The left flank of a mower's engine bay is open above the chassis side, and needs a cover that keeps hands and branches out yet lets the fan's warm air escape; 120 a year. Three M8 threads in the chassis side's outer face lie in a row 210 mm apart, 17 mm below its top edge, and the nearest engine part, an oil filter, is 74 mm inboard of that face. An oil hose 26 mm thick runs nearer: it slopes down toward the front, some 44 mm inboard at the height of the cover's top and 35 mm at the cover's front end. The space to cover reaches from some 140 mm behind the middle thread to 210 mm ahead of it, and up to about 190 mm above it, and the cover must come off for engine service.

Sheet that only has to stop a hand or a branch can be thin, so this is 2 mm DC01, laser cut and folded once. The top edge turns inward and reaches 36 mm past the mounting face. That lip stiffens the long free edge and leaves no sharp rim to lean on. Its cut edge comes within about 8 mm of the oil hose, so a rubber edge strip must go on it, lest the hose sway and chafe.

The foot is 500 mm long and laps the chassis side by 34 mm, with three 9 mm holes for the bolts. The ends slope in to a top 354 mm long.

Air leaves through 36 slots of 44 × 7 mm and 54 holes of 8 mm, about 134 cm² in all. They cost only laser time. The lowest slots start 11 mm above the chassis edge, so none is blocked. They are too narrow for a hand, and the engine is well behind them.

CAD program (CadQuery, mm):

```python
"""Left side guard. x points forward, y up, and z inboard from the mounting face; the middle thread is at x = -410, y = 383."""

import cadquery as cq

CLEAR = {3: 3.4, 4: 4.5, 5: 5.5, 6: 6.6, 8: 9, 10: 11, 12: 13.5, 14: 15.5, 16: 17.5, 20: 21}  # ISO 273
SIDE_GUARD, SIDE_GUARD_T, SIDE_GUARD_LIP = [(-660, 366), (-160, 366), (-198, 540), (-198, 572), (-552, 572), (-552, 556)], 2, 36
SIDE_GUARD_BOLTS = [(-620, 383), (-410, 383), (-200, 383)]
SIDE_GUARD_SLOTS = ((-372, 455), (44, 7), (56, 16), (6, 6))  # middle, size, pitch, count
SIDE_GUARD_HOLES = ((-372, 530), 8, (16, 16), (18, 3))


def make_left_side_guard():
    """The left guard: vented, its top edge folded inward."""
    top, foot = SIDE_GUARD[3][1], SIDE_GUARD[0][1]
    middle, (length, width), pitch, count = SIDE_GUARD_SLOTS
    hole_middle, hole_diameter, hole_pitch, hole_count = SIDE_GUARD_HOLES
    t, r = SIDE_GUARD_T, 3  # r is the inside radius of the fold

    folded = (
        cq.Workplane("YZ")
        .moveTo(foot, 0)
        .lineTo(top - t - r, 0)
        .tangentArcPoint((top - t, r), relative=False)
        .lineTo(top - t, SIDE_GUARD_LIP)
        .lineTo(top, SIDE_GUARD_LIP)
        .lineTo(top, r)
        .tangentArcPoint((top - t - r, -t), relative=False)
        .lineTo(foot, -t)
        .close()
        .extrude(1000, both=True)
    )
    outline = cq.Workplane("XY").polyline(SIDE_GUARD).close().extrude(2 * SIDE_GUARD_LIP, both=True)

    slots = cq.Workplane("XY", origin=(*middle, 0)).rarray(*pitch, *count).slot2D(length, width).extrude(-t)
    holes = cq.Workplane("XY", origin=(*hole_middle, 0)).rarray(*hole_pitch, *hole_count).circle(hole_diameter / 2).extrude(-t)
    bolts = cq.Workplane("XY").pushPoints(SIDE_GUARD_BOLTS).circle(CLEAR[8] / 2).extrude(-t)

    return folded.intersect(outline).cut(slots).cut(holes).cut(bolts)


result = make_left_side_guard()
```
